A linear actuator swings a lever on a lifting frame. Its rear eye has to pivot level with its front one, above a steel shelf. Design the support between shelf and eye; 80 a year.

Heights are from the shelf's top:
- Centre of the eye: 66 mm. The eye is 39 mm thick.
- Pivot: an upright shoulder screw with a shoulder 16 mm in diameter and 40 mm long, and an M12 thread 18 mm long.
- The actuator swings a little about the pivot as it works. Its gear head starts 26 mm from the pivot's axis, toward the front eye, and reaches down to 39 mm.
- Force, level and in any direction: 750 N working, 4 kN when it holds against a shock.
- The support is welded to the shelf.

The shoulder is 40 mm long with its middle at 66 mm, so the support must end at 66 - 20 = 46 mm. A plain round post does this, and has no direction to set when it is welded.

I saw it from 40 mm bright S235 bar, which needs no turning outside. Its radius of 20 mm stays 6 mm clear of the gear head, however the actuator swings. The shock acts 66 mm above the weld: 4 kN x 66 mm = 264 N m, or 42 MPa in the post. The wide top also gives the eye a flat face to swing on.

The M12 hole has 22 mm of thread for the screw's 18 mm, so the shoulder seats before the thread runs out. The hole is blind and leaves about 16 mm of solid bar above the weld.

The part in CadQuery (millimetres):

```python
"""Actuator post."""

import cadquery as cq

PITCH = {3: 0.5, 5: 0.8, 6: 1, 8: 1.25, 10: 1.5, 12: 1.75, 16: 2}

CROSS_BEAM_H = 80
HEAD_H = 124
HEAD_TOP = (HEAD_H - CROSS_BEAM_H) / 2
HOUSING_H = 75
LEVER_Z = HEAD_TOP + HOUSING_H + 1
SHOULDER = 40
SHELF = (80, 290, 12)
ACTUATOR_POST = (40, LEVER_Z - SHOULDER - SHELF[2])

d, thread = 12, 22
pitch = PITCH[d]
depth = thread + 3 * pitch
core = d - pitch
top = ACTUATOR_POST[1]

tapped = (
    cq.Workplane("XZ")
    .polyline([
        (0, top),
        (d / 2, top),
        (d / 2, top - thread),
        (core / 2, top - thread),
        (core / 2, top - depth),
        (0, top - depth - 0.3 * core),
    ])
    .close()
    .revolve(360, (0, 0), (0, 1))
)

post = cq.Workplane("XY").circle(ACTUATOR_POST[0] / 2).extrude(top).cut(tapped)

result = post
```
